Each front arm of a folding drone turns 110° on a pin. Measured from the underside of its head, the pin passes a steel cam with a 2.6 mm bore up to 5.8 mm, the arm's 2.53 mm bearing from 11.1 to 16.3 mm, and a lug with a 2.6 mm hole from 16.5 to 18.1 mm, where an M2 insert 3 mm long begins. A spring 4.6 mm wide inside surrounds it, and pulls on it with up to 85 N. When somebody pushes the open arm onward with 25 N at the rotor, 129 mm out, a stop that spans 4 to 9 mm from the axis levers the arm against the pin. The pin must not bend for good, and must go in from the head's end with a small key. It lives outdoors, greased; 600,000 are needed each year.

Side load settles this pin. The stop takes 25 × 129 / 9 = 360 N at its outer edge, or 500 N in its middle, which leaves 330 to 470 N for the pin. Between cam and lug, the bearing's load bends it with about 2.45 mm of lever: 820 to 1,160 N mm. A 2.5 mm section, 1.53 mm³, then sees 530 to 760 MPa.

Soft stainless would bend at about 350. Stainless 420, hardened and tempered near 300 °C to about 48 HRC, yields near 1,300 and still resists rust; tempered softer, at about 570 °C, it would lose much of that resistance and some toughness. The blank is cold headed, then hardened, and ground, because the arm runs on it.

The 2.5 mm shank is 18.1 mm long and stops on the insert's face, so tightening cannot clamp the joint. A 1.5 mm neck, 0.6 mm long, lets the M2 thread run out. The 2.2 mm of thread carries a patch of thread lock: without it the turning arm and the rotors' vibration could unscrew the pin, and a lost pin frees the arm in flight. The patch goes on last, after hardening and grinding, and the hinge's grease is kept off the thread. The head is 5.2 mm wide and 1.5 mm high, with a 1.5 mm hexagon socket.

The part in build123d (millimetres):

```python
"""Front pin, of stainless 420 hardened to about 48 HRC; its M2 thread carries a patch of thread lock."""

from build123d import *

M2 = 2
INSERT_L = 3
BARREL_H = 11.4
HINGE_PIN = 2.5
FLANGE_T = 1.1
LUG_T = 3.5
UPPER_LUG_T = 1.6
PIN_HEAD, PIN_KEY, PIN_RELIEF, PIN_COLLAR = (5.2, 1.5), (1.5, 1), (1.5, 0.6), (3.1, 1.8)  # 1.5 mm hexagon socket
WASHER = (6.4, 12, 0.5)
SLOT_H = BARREL_H + WASHER[2]
FRONT_INSERT_S = SLOT_H + UPPER_LUG_T
FRONT_PIN_L = LUG_T + FLANGE_T + FRONT_INSERT_S


def pin_neck(collar):
    """The half section from the shank to the underside of the head."""
    r, (d, long) = HINGE_PIN / 2, PIN_COLLAR
    return [(r, -long), (d / 2, -long), (d / 2, 0)] if collar else [(r, 0)]


length = FRONT_PIN_L
collar = False

(head, high), (neck, relief), tip = PIN_HEAD, PIN_RELIEF, 0.2 - length - INSERT_L
with BuildPart() as pin:
    with BuildSketch(Plane.XZ):
        with BuildLine():
            Polyline((0, high), (head / 2, high), (head / 2, 0), *pin_neck(collar)[::-1], (HINGE_PIN / 2, -length), (neck / 2, -length),
                     (neck / 2, -length - relief), (M2 / 2, -length - relief), (M2 / 2, tip), (0, tip), close=True)
        make_face()
    revolve(axis=Axis.Z)
    with BuildSketch(Plane.XY.offset(high)):
        RegularPolygon(PIN_KEY[0] / 2, 6, major_radius=False)
    extrude(amount=-PIN_KEY[1], mode=Mode.SUBTRACT)

result = pin.part
```
